When an air cylinder reaches its set stroke, a steel stop sleeve comes up against the rear cap, and this part softens the contact. Zero is the sleeve's end face, 29.5 mm across. At the stop the cap's face lies 5 mm ahead of it; that face is flat from 20.8 to 31.9 mm in diameter, and inside it sits a rod wiper, 0.2 mm below the surface, that must not be touched. Behind zero the sleeve has a 22 mm bore, 5.5 mm deep, with a groove 23.3 mm across from 3 mm down. A 16 mm rod runs through the middle. The load is 1,056 N steady, and a blow of 0.33 J with the same force behind it. It must stay on the sleeve without tools or glue, from -20 to 70 °C. Quantity: 20,000 a year.

The blow needs an elastic pad that survives repeated crushing, so I mould it in TPU. The pad is 30 mm across and fills the 5 mm gap.

A recess 21 mm across and 3 mm deep is there to keep it off the wiper. That leaves a contact ring of about 306 mm², which 1,056 N presses at 3.5 MPa. With a modulus near 25 MPa the pad gives 0.7 mm under steady load and about 1.6 mm in the blow. At 70 °C TPU is softer: if it loses a third of its modulus, the blow takes about 2.3 mm. With a recess of only 1.5 mm, recess and wiper depth add up to 1.7 mm: at room temperature the pad only just stays clear, and when hot it runs 0.6 mm into the wiper. At 3 mm they add up to 3.2 mm, which leaves about 0.9 mm for bulging when hot. This and its life when hot are still to be tested.

A neck 5 mm long holds it in the sleeve. At 22.3 mm it is slightly tight in the 22 mm bore, and a 23 mm barb snaps into the groove. The barb stands out so little that it strips from the mould without a slide.

The hole is 16.5 mm at the neck's end and widens by 1° a side, which clears the rod and frees the core.

The part in build123d (millimetres):

```python
"""Stop bumper. The barb on its neck snaps into the sleeve's groove."""

from math import radians, tan
from build123d import *

EDGE = 0.5
DRAFT = 1
ROD_CLEAR = 16.5
NECK_D = 22
NECK_L = 5
NECK_GRIP = 0.3
BARB_D = 23
BARB_GROOVE = (23.3, 3, 2.5)
PAD_D, PAD_T = 30, 5
RECESS_D, RECESS_DEPTH = 21, 3  # room for the wiper, even when the pad is hot and soft


def revolved(outline, solid=True):
    """An outline of (diameter, z) revolved about z; a solid one is closed along the axis."""
    ends = [(0, outline[-1][1]), (0, outline[0][1])] if solid else []
    with BuildPart() as body:
        with BuildSketch(Plane.XZ):
            with BuildLine():
                Polyline([(d / 2, z) for d, z in outline + ends], close=True)
            make_face()
        revolve(axis=Axis.Z)
    return body.part


def taper(length, angle=DRAFT):
    """What a draft takes off a diameter."""
    return 2 * length * tan(radians(angle))


neck, catch = NECK_D + NECK_GRIP, BARB_GROOVE[1]
with BuildPart() as bumper:
    with BuildSketch():
        Circle(PAD_D / 2)
    extrude(amount=-PAD_T, taper=DRAFT)
    chamfer(bumper.edges().sort_by(Axis.Z)[0], EDGE)
    add(revolved([(neck, 0), (neck, catch), (BARB_D, catch + EDGE / 2), (BARB_D, catch + EDGE), (NECK_D - EDGE, NECK_L)]))
    add(revolved([(ROD_CLEAR + taper(PAD_T + NECK_L), -PAD_T), (ROD_CLEAR, NECK_L)]), mode=Mode.SUBTRACT)
    add(revolved([(RECESS_D, -PAD_T), (RECESS_D - EDGE, RECESS_DEPTH - PAD_T)]), mode=Mode.SUBTRACT)

result = bumper.part
```
